Operators lower a full 24 kg tank into a spraying drone by hand, often a little off to one side. A guide on each side of the bay has to steer it in and let it slide. The origin is on the bay's side face, midway between two fixing points.

- Fixing points: 18 mm above and below the origin. Each has a metal bush, 10 mm across, whose 13 mm flange begins 2.5 mm off the face and clamps the guide.
- The tank's side runs 11 mm off the face when it is centred.
- It may arrive up to 6 mm too close to the face.
- Four rollers are supplied, 9 mm across and 12 long, with two 3 mm pins, 35 long.
- The tank's weight rests elsewhere; the guide sees only side pushes.
- Spray chemicals, mud.
- 2,000 a year.

The weight rests elsewhere, so a moulded PA6-GF30 block is strong enough. It is 37 mm wide, 75 high and 8 thick.

The rollers' axes lie 5 mm off the face. With a radius of 4.5 mm they reach 9.5 mm, so they stand 1.5 mm proud of the block and leave the centred tank 1.5 mm of play. They run in four pockets, two side by side on each pin, level with the origin and 37 mm below it. The pin holes are drilled across and reamed to 2.97 mm, so they grip the 3 mm pins without clips.

The top is ramped at 32 degrees, from 1.2 mm thick at its tip to the full 8 mm. That catches a tank that arrives 6 mm too close to the face.

Round each bush the seat is 2.5 mm thick, to suit the flange. The back is cored to leave a 2.8 mm skin, which keeps the moulding from sinking. If the coring stopped level with the upper fixing point, the ramp would be solid on both sides of the bush, up to 8 mm thick, and would sink. So the upper core runs on behind the ramp, parallel with it, and leaves the same 2.8 mm there. It runs out 3.4 mm below the guide's top edge.

CAD program (build123d, mm):

```python
"""Tank guide."""

from build123d import *

SIDES = (1, -1)
CHEEK_SCREW_Z = 18
GUIDE_W, GUIDE_T, GUIDE_Z, GUIDE_SEAT = 37, 8, (-46, 29), 2.5
GUIDE_RAMP, GUIDE_TIP = 32, 1.2
GUIDE_SKIN = 2.8  # left by the coring, under the ramp too
BUSH_D = 10
BUSH_FLANGE_D = 13
ROLLER_D = 9
ROLLER_L = 12
ROLLER_Y = 8
ROLLER_Z = (0, -37)
ROLLER_LIFT = 5
ROLLER_PIN_HOLE = 2.97  # grips the plain pin
UP = (0, 0, 1)
ON_BASE = (Align.CENTER, Align.CENTER, Align.MIN)


def outline(points, radius=0):
    """A face through corners (x, y) or (x, y, radius)."""
    turn = sum(a[0] * b[1] - a[1] * b[0] for a, b in zip(points, [*points[1:], points[0]]))
    face = Face(Wire.make_polygon([tuple(p[:2]) for p in points[::1 if turn > 0 else -1]]))
    for p in points:
        if r := p[2] if len(p) > 2 else radius:
            face = face.fillet_2d(r, [face.vertices().sort_by_distance((*p[:2], 0))[0]])
    return face


def window(x0, x1, y0, y1, radius=0):
    return outline([(x0, y0), (x1, y0), (x1, y1), (x0, y1)], radius)


def at(point, out=UP):
    """A place on a face, with z along the way out of it."""
    return Plane(point, z_dir=out).location


def tank_guide_moulding():
    """Its cored back lies on z = 0."""
    screws = [(0, s * CHEEK_SCREW_Z) for s in SIDES]
    ramp = Plane((0, GUIDE_Z[1], GUIDE_TIP), z_dir=Vector(UP).rotate(Axis.X, -GUIDE_RAMP))
    with BuildPart() as upper_core:  # runs on behind the ramp, parallel with it
        extrude(window(3 - GUIDE_W / 2, GUIDE_W / 2 - 3, 8, GUIDE_Z[1], 1.5), GUIDE_T - GUIDE_SKIN, taper=1)
        split(bisect_by=ramp.offset(-GUIDE_SKIN), keep=Keep.BOTTOM)
    with BuildPart() as guide:
        extrude(window(-GUIDE_W / 2, GUIDE_W / 2, *GUIDE_Z, 3), GUIDE_T, taper=1)
        add(upper_core.part, mode=Mode.SUBTRACT)
        extrude(window(3 - GUIDE_W / 2, GUIDE_W / 2 - 3, -29, -8, 1.5), GUIDE_T - GUIDE_SKIN, taper=1, mode=Mode.SUBTRACT)
        with Locations(*screws):
            Cone(9.2, 9.3, GUIDE_T - 1, align=ON_BASE)
        split(bisect_by=ramp, keep=Keep.BOTTOM)
        with BuildSketch(), Locations(*[(s * ROLLER_Y, z) for s in SIDES for z in ROLLER_Z]):
            RectangleRounded(ROLLER_L + 0.8, ROLLER_D + 1.6, 0.6)
        extrude(amount=GUIDE_T, taper=1, mode=Mode.SUBTRACT)
        with Locations(*[(*p, GUIDE_SEAT) for p in screws]):
            Cone(BUSH_FLANGE_D / 2 + 0.2, BUSH_FLANGE_D / 2 + 0.3, GUIDE_T, align=ON_BASE, mode=Mode.SUBTRACT)
            Hole(BUSH_D / 2 + 0.15)
    return guide.part


with BuildPart() as guide:
    add(tank_guide_moulding())
    with Locations(*[at((0, z, ROLLER_LIFT), (1, 0, 0)) for z in ROLLER_Z]):
        Hole(ROLLER_PIN_HOLE / 2)

result = guide.part
```
